The fan of a robot vacuum cleaner blows its filtered air out through the rear wall of the dust bin. Your part is the grille in that opening. The customer sees it, so it should continue the wall.

Heights are from the floor. The wall is 2.5 mm thick; its outside has a radius of 165 mm at height 18.5 and leans in 2 degrees. The opening is an arch 67 mm wide, measured at the height of its top, open at the foot (18.5), with its top at 61 and upper corners of 24 mm radius. Its sides spread by 0.5 degrees each on the way down, to 67.7 mm at the foot. Behind the wall's inner face, ribs of the neighbouring pieces leave 1.7 to 1.85 mm at foot and top. Before the bin is closed, the part can go in from below.

The fan breathes through a 28 mm hole. Give the air at least 450 mm² to leave by, but let nothing thicker than 2 mm reach the fan. The bin is grabbed here when it is pulled out. 50,000 a year.

I make the grille a piece of its own in ABS, curved like the wall, 0.15 mm below its surface and 0.25 mm clear of the arch.

It needs no screws. A 1.5 mm flange reaches 2.6 mm beyond the arch behind the wall. The ribs behind leave little more than its thickness, so a hand that pushes or pulls can't move it.

The slots are 1.7 mm high, under the 2 mm limit, with 2 mm bars between them. Four rows in two columns fill the wide part, and a 5.4 mm web down the middle halves the span of the bars. Above a 6 mm bar, three single slots, 40, 30 and 20 mm long, fill the narrowing top. Together they open about 510 mm², against the 450 asked for and the 616 mm² of the fan's inlet.

All slots run in the direction in which the mould opens, so none needs a slide. The parting face follows the curve, and the gate is at the foot, where the bin's base covers it.

The model, in CadQuery:

```python
"""Exhaust panel. Built facing +z, as it lies in its mould."""

import math
import cadquery as cq

DRAFT = 0.5
WALL = 2.5
SIDES = (-1, 1)  # left, right
BODY_R, HEIGHT = 165, 91
SEAM_Z = 18.5
WALL_LEAN = 2
ARCH_W, ARCH_TOP, ARCH_R = 67, 61, 24
SLOT_H, SLOT_PITCH, SLOT_WEB = 1.7, 3.7, 5.4
LOW_SLOTS, LOW_SLOT_Z = (30.8, 30.8, 30.8, 25), 25.8
HIGH_SLOTS, HIGH_SLOT_Z = (20, 15, 10), 44.6
BACK, DEPTH = BODY_R - 15, 16


def tan(degrees):
    return math.tan(math.radians(degrees))


def arch(grow=0.0, foot=SEAM_Z):
    half, top = ARCH_W / 2 + grow, ARCH_TOP + grow
    flare = (top - foot) * tan(DRAFT)
    return (
        cq.Workplane("XY", origin=(0, 0, BACK))
        .polyline([(half + flare, foot), (half, top), (-half, top), (-half - flare, foot)])
        .close()
        .extrude(DEPTH)
        .edges("|Z and >Y")
        .fillet(ARCH_R + grow)
    )


def wall(a, b):
    """The leaning body wall between two insets, revolved about the upright y axis."""
    low = BODY_R + SEAM_Z * tan(WALL_LEAN)
    high = BODY_R - (HEIGHT - SEAM_Z) * tan(WALL_LEAN)
    return (
        cq.Workplane("XY")
        .polyline([(low - a, 0), (high - a, HEIGHT), (high - b, HEIGHT), (low - b, 0)])
        .close()
        .revolve(360, (0, 0), (0, 1))
    )


panel = arch(-0.25).intersect(wall(0.15, WALL + 0.1))
flange = arch(2.6).cut(arch(-1.8, SEAM_Z + 3)).intersect(wall(WALL + 0.1, WALL + 1.6))
panel = panel.union(flange)  # flange behind the wall

slots = cq.Workplane("XY", origin=(0, 0, BACK))
for k, x in enumerate(LOW_SLOTS):
    centres = [(s * (SLOT_WEB / 2 + x) / 2, LOW_SLOT_Z + k * SLOT_PITCH) for s in SIDES]
    slots = slots.pushPoints(centres).rect(x - SLOT_WEB / 2, SLOT_H).extrude(DEPTH)
for k, x in enumerate(HIGH_SLOTS):
    slots = slots.pushPoints([(0, HIGH_SLOT_Z + k * SLOT_PITCH)]).rect(2 * x, SLOT_H).extrude(DEPTH)
slots = slots.edges("|Z").fillet(0.6)

result = panel.cut(slots)
```
